- Carries one motor of a 6 kg quadcopter. Datum: the aircraft's vertical axis; x runs outward along the arm, y to its left, z up.
- Root: clamped between two flat plates that reach x = 61, by M3 screws at x = 31.5 and 53. Another M3 screw at x = 21.6 stays in place when the arm is pulled outward.
- Neighbouring arms lie at 90 degrees on both sides.
- Motor: axis at x = 210, four M3 on a 19 mm circle at 45 degrees to x. A 7 mm bolt head projects 0.2 mm below its sole.
- The motor's bell is 36.5 mm across; shield it from knocks coming from outward and −y.
- A 10.2 mm wide cable guard sits on the top face, x = 75 to 163.
- Load: 36 N upward at the motor; tilt there under 1.5 degrees. Keep it light.
- Outdoor use. 2,000 a year.

Tilt under thrust decides this arm. From the outer screw to the motor is 157 mm, so the root sees 36 × 0.157 = 5.7 N m. I rout it from 7075-T6 plate, 7 mm thick and 16 mm wide, and anodise it.

The moment falls toward the motor, so the arm is solid from the outer screw to x = 110. Beyond that, triangular pockets leave 2 mm walls, a 1.2 mm floor and slanted ribs against twist. The tilt comes to about 1.1 degrees. All pockets open downward, which leaves the top flat for the cable guard.

The root widens to 21 mm round the screws and ends in a 90 degree mitre between its neighbours. A 3.4 mm slot, open at the inner end, lets the arm slide out past the fixed screw. An 8.5 mm hole clears the motor's bolt head. On the −y side a horn reaches about 23 mm from the motor's axis, past the bell's 18.25 mm. Both faces have 0.5 mm bevels.

The model, in build123d:

```python
"""Mirrored arm."""

import math
from build123d import *

MOTOR_DIAGONAL = 420
REACH = MOTOR_DIAGONAL / 2
ARM_T = 7
M3_CLEAR = 3.2
STACK_PITCH = 30.5  # standard 30.5 x 30.5 board pattern
STACK_R = STACK_PITCH / math.sqrt(2)
CLAMP_RADII = (31.5, 53)
ARM_W, ARM_BEVEL, ROOT_W, ROOT_START, ROOT_END = 16, 0.5, 21, 4, 57
MITRE_GAP = 0.1
ROOT_SLOT = 3.4  # an arm slides out past the stack screw
MOTOR_PCD = 19  # standard 19 mm motor pattern, four M3
SHAFT_RELIEF_D = 8.5
PAD = [(-15, -ARM_W / 2, 8), (-4.5, -17, 9), (17, -12, 5), (16.5, 1, 5), (21.5, 15, 3), (6, 13, 8), (-6, 16, 7), (-15, ARM_W / 2, 8)]
ARM_FLOOR, ARM_POCKET_R = 1.2, 2
TRUSS_START, TRUSS_BAYS, TRUSS_WALL, TRUSS_RIB = 119, 6, 2, 1.2
ROOT_POCKET = [(6.5, 3.3), (27.5, 3.3), (27.5, 8.5), (11.7, 8.5)]
CLAMP_POCKET = [(35.5, -8), (49, -8), (49, 8), (35.5, 8)]  # between the clamp screws
MOTOR_POCKETS = [[(-10, -4), (14, -4), (14, 4), (-10, 4)], [(-4, -13), (4, -13), (4, 11.5), (-4, 11.5)]]


def polar(radius, angle):
    return radius * math.cos(math.radians(angle)), radius * math.sin(math.radians(angle))


def flipped(corners, x=-1, y=1):
    return [(x * c[0], y * c[1], *c[2:]) for c in corners]


def outline(corners, radius=0):
    """A polygon with round corners; a corner's third number is its own radius."""
    corners = [c for k, c in enumerate(corners) if c[:2] != corners[k - 1][:2]]
    if sum(a[0] * b[1] - a[1] * b[0] for a, b in zip(corners, corners[1:] + corners[:1])) < 0:
        corners = corners[::-1]
    with BuildSketch() as shape:
        Polygon(*[c[:2] for c in corners], align=None)
        for x, y, *own in corners:
            if size := own[0] if own else radius:
                fillet(shape.vertices().sort_by_distance((x, y, 0))[0], size)
    return shape.sketch


MOTOR_HOLES = [polar(MOTOR_PCD / 2, 45 + 90 * k) for k in range(4)]


def arm_pockets():
    half = ARM_W / 2 - TRUSS_WALL
    pitch = 2 * half + TRUSS_RIB * math.sqrt(2)
    bay = [(-2 * half, -half), (2 * half, -half), (0, half)]
    truss = [[(TRUSS_START + k * pitch + u, v) for u, v in flipped(bay, 1, (-1) ** k)] for k in range(TRUSS_BAYS)]
    motor = [[(REACH + u, v) for u, v in corners] for corners in MOTOR_POCKETS]
    return [outline(corners, ARM_POCKET_R) for corners in (ROOT_POCKET, flipped(ROOT_POCKET, 1, -1), CLAMP_POCKET, *truss, *motor)]


def make_arm():
    """The arm before it is mirrored: its horn points outward and to +y. z = 0 is at half its thickness. Neighbouring mitred roots stand 0.14 mm apart."""
    root = [(ROOT_END + 9, ARM_W / 2, 10), (ROOT_END, ROOT_W / 2, 10), (ROOT_W / 2 + MITRE_GAP, ROOT_W / 2, 1), (ROOT_START + MITRE_GAP, ROOT_START, 0.6)]
    with BuildPart() as arm:
        with BuildSketch():
            add(outline([(REACH + u, v, r) for u, v, r in PAD] + root + flipped(root[::-1], 1, -1)))
            SlotCenterPoint((0, 0), (STACK_R, 0), ROOT_SLOT, mode=Mode.SUBTRACT)
        extrude(amount=ARM_T / 2, both=True)
        chamfer(arm.faces().filter_by(Axis.Z).edges(), ARM_BEVEL)
        for pocket in arm_pockets():
            extrude(Pos(Z=-ARM_T / 2) * pocket, ARM_T - ARM_FLOOR, mode=Mode.SUBTRACT)
        with Locations(*[(r, 0) for r in CLAMP_RADII], *[(REACH + u, v) for u, v in MOTOR_HOLES]):
            Hole(M3_CLEAR / 2)
        with Locations((REACH, 0)):
            Hole(SHAFT_RELIEF_D / 2)
    return arm.part


result = mirror(make_arm(), Plane.XZ)
```
